- Ends the travel of a robot's two largest joints if control fails. One sits in the iron base, one in the aluminium upper arm.
- Datum: the casting's face round the socket. Below it is a blind H7 bore, 45 mm across and 45 deep, vented at the bottom.
- A polyurethane buffer, 38 mm outside and 45 long, goes over the free end. Its bore is made to suit.
- The moving stop strikes the buffer from the side, between 38 and 53 mm above the face.
- Full drive torque against the stop gives 12 kN. That must leave no lasting bend.
- A full-speed overrun brings about 690 J. The castings are sized for 36 kN. The part may be spent in doing so, and is then replaced.
- Oil mist. 6,000 a year.

The 12 kN must be held elastically and the 690 J absorbed without breaking a casting. That calls for a ductile pin that yields at a known force, so I turn it from normalised S355 and leave it soft.

The neck is 25 mm. The load acts about 46 mm up, and the weakest section lies at the top of the root radius, 4 mm up: 12,000 × 42 / 1,534 mm³ = 330 MPa, just under yield. A 22 mm neck would see about 480 and stay bent. In an overrun the neck folds, taking an estimated 800 J at 28 to 36 kN, which needs a test.

The 4 mm root radius keeps the bend from starting as a crack. The spigot fills the 45 mm socket and is ground 0.04 over size for a press fit, so the thick end stays straight while the neck bends. The free end stands 54 mm out, covering the whole strike zone. Blackening keeps off rust.

The model, in CadQuery:

```python
"""Stop pin."""

import cadquery as cq

# A stop pin: its neck, its spigot, how deep that is pressed in and how far the neck stands out
neck = 25
spigot = 45
socket = 45
free = 54

STOP_ROOT = 0.16
STOP_GRIP = 0.04
CHAMFER = 1

seat = spigot + STOP_GRIP
root = round(STOP_ROOT * neck)

# A turned profile of (radius, height), revolved about Z
result = (
    cq.Workplane("XZ")
    .moveTo(0, -socket)
    .lineTo(seat / 2 - CHAMFER, -socket)
    .lineTo(seat / 2, -socket + CHAMFER)
    .lineTo(seat / 2, 0)
    .lineTo(neck / 2 + root, 0)
    .tangentArcPoint((neck / 2, root), relative=False)
    .lineTo(neck / 2, free - CHAMFER)
    .lineTo(neck / 2 - CHAMFER, free)
    .lineTo(0, free)
    .close()
    .revolve(360, (0, 0, 0), (0, 1, 0))
)
```
